The vertical screw of a lift hangs from bearings at its top. This part steadies its lower end without carrying any of its weight.

- Datum: the screw's axis, which runs 28 mm in front of a flat column face.
- The column is a steel tube with a 6.35 mm wall, closed behind; a fitter can reach it only from the front.
- A 6204 bearing, 47 mm outside and 14 mm wide, is already pressed on the screw when it is lowered in from above.
- The screw's 20 mm end passes on downward to a hexagon for a hand crank.
- The bearing must be free to move 1 mm up or down as the screw warms.
- Sideways load: 300 N, from cranking. Speed: 140 rpm.
- One per machine, 40 machines a year.

The bearing needs a true round seat, its axis parallel to the mounting face, and both can be milled on one block. I use S235, 63 x 100 x 57 mm. At forty a year a casting would need a pattern for little saving.

The 47 mm seat is bored 19 mm deep from the top, as a push fit. With the bearing 2 mm below the rim, 3 mm remain under it, so the screw can grow without being loaded endwise. A 25 mm hole below passes the 20 mm screw end with 2.5 mm all round.

Four M6 screws run through the full depth into threads in the column wall, since no nut can be held behind it. They stand 38 mm either side of the axis, clear of the bearing seat. The thinnest wall, 4.5 mm behind the seat, is backed by the column.

CAD program (build123d, mm):

```python
"""Foot bracket. Holds the screw's floating bearing, a 6204; its origin is on the screw's axis."""

from build123d import *

CLEAR = {3: 3.4, 4: 4.5, 5: 5.5, 6: 6.6, 8: 9, 10: 11, 12: 13.5, 14: 15, 20: 21}
BALL_OUT = 47
COLUMN_FACE = 120
FOOT_H = 57
FOOT_W = 100
FOOT_DEEP = 63
FOOT_SCREWS = [(y, z) for y in (-38, 38) for z in (14, FOOT_H - 14)]
SCREW_X = 92
LEFT = Rot(0, -90, 0)
HANGING = (Align.CENTER, Align.CENTER, Align.MAX)


def on(way, points):
    """Places whose z points out of a face that looks that way."""
    return [Pos(*p) * way for p in points]


def outline(plane, *corners):
    """A closed sketch; a third number rounds that corner."""
    with BuildSketch(plane) as sketch:
        Polygon(*[c[:2] for c in corners], align=None)
        for corner in corners:
            if corner[2:]:
                fillet(sketch.vertices().sort_by_distance((*corner[:2], 0))[0], corner[2])
    return sketch.sketch


def drilled(places, d, depth):
    with Locations(*places):
        Cylinder(d / 2, depth, align=HANGING, mode=Mode.SUBTRACT)


back = COLUMN_FACE - SCREW_X
with BuildPart() as bracket:
    extrude(outline(Plane.XY, (back - FOOT_DEEP, -FOOT_W / 2, 4), (back, -FOOT_W / 2), (back, FOOT_W / 2), (back - FOOT_DEEP, FOOT_W / 2, 4)), FOOT_H)
    drilled([Pos(0, 0, FOOT_H)], 25, FOOT_H)
    drilled([Pos(0, 0, FOOT_H)], BALL_OUT, 19)  # H7; the bearing floats 3 over the floor
    drilled(on(LEFT, [(back - FOOT_DEEP, y, z) for y, z in FOOT_SCREWS]), CLEAR[6], FOOT_DEEP)

result = bracket.part
```
